Six contact pins stick out behind a vacuum flange. Design the tube that protects them and holds the cable plug; it works in air and sees 450 °C with the plug off.

Datum is the flange's back face. The tube locates in a socket 38.2 mm across and 2 mm deep. The rim stands 19.3 mm out, 7 mm beyond the pin tips. Washers on the flange bolts come in to a radius of 23.3 mm.

The plug's body is 36 mm across and goes inside. Its two opposite lugs, 16 mm wide with inner faces on 40 mm, must pass the rim and then turn behind a lip 42.5 mm across. A separate 2.5 mm key pin crosses the wall 15.3 mm from the datum, 25.7° anticlockwise from the lugs' entry as seen from the plug's side. Volume is 1,500 a year.

I turn this from 304L tube, since most of it is a plain wall and solid bar would mostly become chips. The bore is 36.3 mm for the plug's 36 mm body, and the outside is 38.1 for the socket, so the wall is 0.9 mm. The length is 21.3 mm: 19.3 in the open and 2 in the socket. A 0.5 mm chamfer clears the socket's corner.

The lip is 42.5 mm across and 0.9 thick. Two milled notches, 17 mm wide, go down to a diameter of 39.7, so the 16 mm lugs pass. Behind the lip I leave a 0.8 mm radius for strength. It ends on the same 39.7 mm, so lugs with inner faces on 40 mm turn without riding up on it.

The key pin gets a 2.6 mm hole, 4 mm from the rim. The tube holds no vacuum, so stitch welds will do.

The part in build123d (millimetres):

```python
"""Guard.

Z = 0 is the rim, and Z grows toward the flange, whose back face (the brief's datum) lies at Z = 19.3.
The values named _Z count from the flange's front face instead.
"""

from build123d import *

FLANGE_T = 12.7
GUARD_SOCKET, SOCKET_CHAMFER = 2, 0.5  # the chamfer clears the socket's corner
WELD_Z = GUARD_SOCKET - FLANGE_T
PIN_STEP = 360 / 7
COMMON_ANGLE = 238
GRID_ANGLE = COMMON_ANGLE - 180
GRID_ANGLES = [GRID_ANGLE + PIN_STEP / 2, GRID_ANGLE - PIN_STEP / 2]
GUARD_D, GUARD_BORE, GUARD_END_Z, LIP_D, LIP_T, LIP_ROUND = 38.1, 36.3, -32, 42.5, 0.9, 0.8
GUARD_L = WELD_Z - GUARD_END_Z
NOTCH_W, NOTCH_D = 17, 39.7
KEY_HOLE = 2.6
KEY_HEIGHT = 4
KEY_TURN = GRID_ANGLE - GRID_ANGLES[0]
UP = (Align.CENTER, Align.CENTER, Align.MIN)

with BuildPart() as guard:
    Cylinder(LIP_D / 2, LIP_T, align=UP)
    Cylinder(GUARD_D / 2, GUARD_L, align=UP)
    fillet(guard.edges().filter_by(GeomType.CIRCLE).group_by(Axis.Z)[1].sort_by(SortBy.RADIUS)[0], LIP_ROUND)
    chamfer(guard.edges().sort_by(Axis.Z)[-1], SOCKET_CHAMFER)
    Hole(GUARD_BORE / 2)
    with BuildSketch():  # two notches let the plug's lock past the lip
        Rectangle(2 * LIP_D, NOTCH_W)
        Circle(NOTCH_D / 2, mode=Mode.SUBTRACT)
    extrude(amount=LIP_T, mode=Mode.SUBTRACT)
    with Locations(Rot(Z=KEY_TURN) * Pos(GUARD_D / 2, 0, KEY_HEIGHT) * Rot(Y=90)):
        Hole(KEY_HOLE / 2, 2 * LIP_T)

result = guard.part
```
